The upper arm of a collaborative robot is a straight section between two end rings, one at the shoulder and one at the elbow. This part joins them for good.

1. The rings' shoulders face each other 225 mm apart and are 86 mm across. The outside should run through without a step.
2. Inside its shoulder, each ring has a pilot 80.9 mm across and 5 mm long, with a 76 mm bore.
3. The joints load the arm with up to 150 N m of bending, in both directions.
4. Wires pass inside. Outside, people grip the arm, and hose ties are pulled tight round it.
5. It should be light, since the shoulder lifts it, and survive knocks in rental use.
6. 5,000 are needed a year.

Stock drawn tube already has this shape, so I only face it to 225 mm and bore its ends. The alloy is 6061, which welds well to rings of the same alloy and can be anodised afterwards.

The outside is 86 mm, flush with the rings, so a weld can be dressed smooth. With a 3 mm wall the tube weighs about 0.47 kg.

Each end is bored to 81 mm over 6 mm. This gives the ring's pilot a true seat with 0.05 mm of play all round, and 1 mm of room beyond its tip, so the shoulders close first. The pilot then backs the weld from inside.

The recess leaves 2.5 mm of wall, which is the weakest section. There, 150 N m over a section modulus of 13,300 mm³ is 11 MPa, low enough for a weld that is loaded both ways.

The model, in CadQuery:

```python
"""Upper tube. z runs toward the elbow, from where the lower end ring meets the shoulder joint; the tube begins at z = 30.5."""

import cadquery as cq

UPPER_ARM = 425
BAND = 13
LARGE_PORT = 63
PORT_PARTING = LARGE_PORT + BAND / 2
UPPER_D = 86
UPPER_BORE = 80
FLARE_RIM = 4
FLARE = 15
UPPER_LENGTH = UPPER_ARM - 2 * PORT_PARTING
FLARE_SEAM = BAND / 2 + FLARE_RIM + FLARE + 5
WELD_PILOT = 5
WELD_SEAT = 0.5

d = UPPER_D
bore = UPPER_BORE
end = UPPER_LENGTH - FLARE_SEAM

tube = (
    cq.Workplane("XY", origin=(0, 0, FLARE_SEAM))
    .circle(d / 2)
    .circle(bore / 2)
    .extrude(end - FLARE_SEAM)
)
for face in ("<Z", ">Z"):
    tube = (
        tube.faces(face)
        .workplane(origin=(0, 0, 0))
        .circle(bore / 2 + WELD_SEAT)
        .cutBlind(-(WELD_PILOT + 1))
    )

result = tube
```
